Background: a chain enclosure on a muddy field machine has a flat back plate. Two slots in it let a chain guide be shifted to take up wear. Grease would leak out through these slots and grit would get in.

The part must:
- close both slots at every setting of the guide;
- suit slots that are parallel, 24 mm apart between centres, 6.6 mm wide and 44.6 mm long overall;
- let two M6 screws through, one in each slot and level with each other. They clamp the guide from this side and can stand anywhere along 38 mm of travel;
- spread the screw heads' pressure beside the slots;
- need no separate adjustment when the guide is moved.

It stands in mud and spray. 40 a year are needed.

If the cover travels with the screws, it needs no adjustment of its own. So it has two plain 6.6 mm holes, 24 mm apart, and is long enough to hide the slots from either end of the travel.

With the screws at one end, the far end of a slot lies 38 + 3.3 = 41.3 mm away. The cover reaches 43 mm each way, so it is 86 mm long and still overlaps by 1.7 mm. The M6 screws have 0.3 mm of play each way in the slots, and the cover as much on the screws, which leaves 1.1 mm at worst. Its 40 mm width overlaps the slots' outer edges by 4.7 mm. Being symmetrical, it can't be fitted the wrong way round.

Sheet 5052 of 1.52 mm is enough, since the plate supports it all round the slots. It is laser-cut with 4 mm corners, tumbled so that it lies flat without burrs, and anodised against wet soil.

CAD program (build123d, mm):

```python
"""Guide cover."""

from build123d import *

T_THIN = 1.52
CLEAR = {3: 3.4, 4: 4.5, 5: 5.5, 6: 6.6, 8: 9}
SIDES = (-1, 1)
GUIDE_SCREW = 12
GUIDE_TRAVEL = (-3, 35)


def holes(points, d):
    """Round holes in the sketch that is open."""
    with Locations(*points):
        Circle(d / 2, mode=Mode.SUBTRACT)


with BuildPart() as part:
    with BuildSketch():
        RectangleRounded(2 * (GUIDE_SCREW + 8), 2 * (GUIDE_TRAVEL[1] - GUIDE_TRAVEL[0] + 5), 4)
        holes([(s * GUIDE_SCREW, 0) for s in SIDES], CLEAR[6])
    extrude(amount=T_THIN)

result = part.part
```
